At the waist of a posed figure an aluminium spine turns by hand through ±15 degrees in an aluminium beam, and this part carries the weight between them. The spine's journal is 24.95 mm across and runs in a 25 mm bore; above the beam the spine steps out to 30 mm, with a 0.5 mm chamfer on that step. Up to 170 N rests here, without shocks. A stop pin stands 6 mm out of the beam, its near side 17 mm from the axis, and enters a slot 5 mm deep in a plate level with the step, so the two faces must end up between 1 and 3 mm apart. Dry, indoors, one a year.

Aluminium sliding on aluminium would gall, and nobody will grease a waist inside a closed figure. Acetal slides dry on both faces and turns quickly from bar, so I make a plain ring of it.

The 25.2 mm bore clears the journal by 0.25 mm. The outside is 30 mm, the full width of the step, and stays 2 mm inside the stop pin. At 2 mm thick it leaves 4 mm of the pin in its slot, with 1 mm free above the pin's end.

Because of the chamfer the step bears only out to 29 mm. That leaves 162 mm², so 170 N gives about 1 MPa, which acetal carries without trouble at hand speed.

The part in build123d (millimetres):

```python
"""Thrust washer."""

from build123d import *

X, Y, Z = Vector(1, 0, 0), Vector(0, 1, 0), Vector(0, 0, 1)


def outline(points):
    """A sketch through corners (u, v), or (u, v, radius)."""
    with BuildSketch() as sketch:
        Polygon(*(p[:2] for p in points), align=None)
        for p in points:
            if len(p) == 3:
                fillet(sketch.vertices().sort_by_distance(p[:2])[0], p[2])
    return sketch.sketch


def turned(profile, axis=Z):
    """Revolves (radius, place along the axis)."""
    across = Y if axis == X else X
    revolve(Plane((0, 0, 0), x_dir=across, z_dir=across.cross(axis)) * outline(profile), Axis((0, 0, 0), axis))


THRUST_WASHER = (30, 25.2, 2)


def washer_turned(outside, bore, thick):
    return [(bore / 2, 0), (outside / 2, 0), (outside / 2, thick), (bore / 2, thick)]


def make_washer(outside, bore, thick):
    with BuildPart() as washer:
        turned(washer_turned(outside, bore, thick))
    return washer.part


result = make_washer(*THRUST_WASHER)
```
